The cabinet's earth wire, up to 4 mm² with an M4 ring lug, needs a connection point on the front of a transformer's steel core. Please design the piece between lug and core. Measure from the axis of the core's M4 thread, at its front face.

- **Core:** flat, bare steel around the thread, with a 2.6 mm hole 4.8 mm below it. The face extends 12.5 mm up, down and to the left.
- **Core screw:** M4 × 12, head 8 mm across and 3.1 mm high, on a conical washer 9 mm across and 1 mm thick.
- **Lug screw:** M4 × 8, driven from above, with the same conical washer over a 9 mm square one 0.8 mm thick.
- **Room:** a driver must pass vertically to a cabinet fixing screw in front, so stay within 20.5 mm of the core.

The lug may be pulled sideways with 60 N, and a screwdriver pushes down with 60 N. The cabinet air is at 40 °C and dusty. Make 10,000 a year.

A lug screw driven from above and a seat on a vertical face call for an angle. I stamp and bend it from 1.9 mm C260 brass, which conducts well and needs no plating against rust. It is 11.5 mm wide. Even across the fixing hole it keeps 7.2 × 1.9 = 13.7 mm², over three times the wire's section.

The shelf's top is 8.5 mm above the core screw, so the 9 mm washer lies flat below the bend. The lug screw stands 14.5 mm out, where its tip clears the core screw's head by 6.5 mm. The shelf ends at 20 mm, inside the limit.

A collar drawn under the shelf lengthens the M4 thread from 1.9 to 3.4 mm, nearly five turns.

One screw alone would let the tab swing. A half-sheared peg, 2.5 mm across, enters the core's lower hole and takes 60 × 8.5/4.8 = 106 N from a sideways pull.

The screwdriver's push bends the leg across its hole to at most 60 × 13.55/(7.2 × 1.9²/6) = 190 MPa, which cold-rolled brass bears.

CAD program (FreeCAD, mm):

```python
"""Earth tab. An angle of strip: its leg lies on the core's bare face, and its shelf has a tapped collar."""

import math

import FreeCAD as App
import Part
from FreeCAD import Vector

TAB_W, TAB_T, TAB_H, TAB_BEND, TAB_CORNER = 11.5, 1.9, 16, 1.6, 1
SHELF_Z, SHELF_D, CLAMP_Y = 8.5, 20, 14.5
COLLAR_H, TAB_HOLE = 1.5, 4.3
PEG_D, PEG_H, PEG_Z = 2.5, 1.1, -4.8  # keys the tab to the core
EARTH_D = 4


def bend_point(radius, angle):
    """A point on the bend, seen on the strip's edge; the angle is in degrees from +y towards +z."""
    a = math.radians(angle)
    return Vector(
        -TAB_W / 2,
        -TAB_T - TAB_BEND + radius * math.cos(a),
        SHELF_Z - TAB_T - TAB_BEND + radius * math.sin(a),
    )


outside = [bend_point(TAB_BEND + TAB_T, a) for a in (0, 45, 90)]
inside = [bend_point(TAB_BEND, a) for a in (90, 45, 0)]
leg_outer = Vector(-TAB_W / 2, 0, SHELF_Z - TAB_H)
leg_inner = Vector(-TAB_W / 2, -TAB_T, SHELF_Z - TAB_H)
shelf_top = Vector(-TAB_W / 2, -SHELF_D, SHELF_Z)
shelf_bottom = Vector(-TAB_W / 2, -SHELF_D, SHELF_Z - TAB_T)

section = Part.Wire([
    Part.LineSegment(leg_outer, outside[0]).toShape(),
    Part.Arc(*outside).toShape(),
    Part.LineSegment(outside[2], shelf_top).toShape(),
    Part.LineSegment(shelf_top, shelf_bottom).toShape(),
    Part.LineSegment(shelf_bottom, inside[0]).toShape(),
    Part.Arc(*inside).toShape(),
    Part.LineSegment(inside[2], leg_inner).toShape(),
    Part.LineSegment(leg_inner, leg_outer).toShape(),
])
tab = Part.Face(section).extrude(Vector(TAB_W, 0, 0))

# the corners at both ends of the strip are the only edges as long as its thickness
corners = [e for e in tab.Edges if abs(e.Length - TAB_T) < 1e-4]
tab = tab.makeFillet(TAB_CORNER, corners)

collar_base = Vector(0, -CLAMP_Y, SHELF_Z - TAB_T - COLLAR_H)
collar = Part.makeCylinder((EARTH_D + TAB_T) / 2, TAB_T + COLLAR_H, collar_base)
tab = tab.fuse(collar).removeSplitter()
tab = tab.cut(Part.makeCylinder(EARTH_D / 2, TAB_T + COLLAR_H, collar_base))

tab = tab.cut(Part.makeCylinder(TAB_HOLE / 2, TAB_T, Vector(0, -TAB_T, 0), Vector(0, 1, 0)))

# the half-sheared peg and its pit
peg = Part.makeCylinder(PEG_D / 2, PEG_H, Vector(0, 0, PEG_Z), Vector(0, 1, 0))
pit = Part.makeCylinder(PEG_D / 2, PEG_H, Vector(0, -TAB_T, PEG_Z), Vector(0, 1, 0))
tab = tab.fuse(peg).cut(pit)

result = tab.removeSplitter()
Part.show(result)
```
